Each side of a robot's camera pedestal needs a housing for one ultrasonic probe; 400 a year.

The pedestal's side is a flat aluminium wall, 148 mm long including a 3 mm corner radius at each end. Measure x from its middle, with the front at −74. A 32 mm opening at x −30 lets a finger reach the probe's plug.

The probe has an M12 × 1 stem 18 mm long and an 18 mm collar. It must look forward and 17° outward, with nothing in front of its 60° beam. At the back, x 74, a flat cover lies over both pedestal and housing; it needs an M4 thread 40 mm out from the wall, at mid-height.

Rain must stay out. People will lean on it.

The shape follows from the probe's aim. The front end is a flat facet turned 17° outward, and the M12 × 1 thread runs square into it through about 11.5 mm of metal. Nearly two thirds of the probe's stem is thus held by thread, and the rest ends in the hollow.

The wing is milled from a block of 6061, 148 × 56 × 46 mm. A pocket 52 mm deep, open toward the pedestal, leaves 4 mm walls outside, above, below and behind. Its corners have a 9 mm radius, so a stout cutter can reach the bottom. The pocket spans the finger opening.

The wing is TIG-welded to the pedestal and ground flush, which closes the joint to rain. At front and back the weld must fill the grooves that the pedestal's rounded corners leave. The M4 thread for the cover goes through the 4 mm back wall. Both threads open into the hollow, so the probe's collar is set on a film of sealant and the cover's screw in thread locker. The part is symmetrical about mid-height, so it fits either side when turned over.

The part in CadQuery (millimetres):

```python
"""Sensor wing."""

import cadquery as cq

PEDESTAL_X = 74
PEDESTAL_Y = 66
PEDESTAL_WALL = 4
WING_Z = 73
WING_H = 46
WING_OUT = 56
WING_CUT = (14, 10)
WING_BEVEL = 1.5
BACK_SCREWS = [(54, 26), (54, 104), (106, WING_Z)]

WING_PORT = cq.Plane(
    origin=(WING_CUT[0] / 2 - PEDESTAL_X, (WING_OUT + WING_CUT[1]) / 2, 0),
    xDir=(0, 0, 1),
    normal=(WING_CUT[1] - WING_OUT, WING_CUT[0], 0),
)


def make_sensor_wing():
    """TIG-welded to the pedestal's side and ground flush."""
    plan = [
        (-PEDESTAL_X, 0),
        (PEDESTAL_X, 0),
        (PEDESTAL_X, WING_OUT),
        (WING_CUT[0] - PEDESTAL_X, WING_OUT),
        (-PEDESTAL_X, WING_CUT[1]),
    ]
    wing = (
        cq.Workplane("XY")
        .polyline(plan)
        .close()
        .extrude(WING_H / 2, both=True)
        .edges("|Z and (not <Y)")
        .fillet(4)
        .faces("|Z")
        .edges()
        .chamfer(WING_BEVEL)
    )
    pocket = (
        cq.Workplane("XZ")
        .center(7, 0)
        .rect(2 * PEDESTAL_X - 22, WING_H - 8)
        .extrude(PEDESTAL_WALL - WING_OUT)
        .edges("|Y")
        .fillet(9)
    )
    port = cq.Workplane(WING_PORT).circle(12 / 2).extrude(-18)
    screw = (
        cq.Workplane("YZ", origin=(PEDESTAL_X, BACK_SCREWS[2][0] - PEDESTAL_Y, 0))
        .circle(4 / 2)
        .extrude(-PEDESTAL_WALL)
    )
    return wing.cut(pocket).cut(port).cut(screw)


result = make_sensor_wing()
```
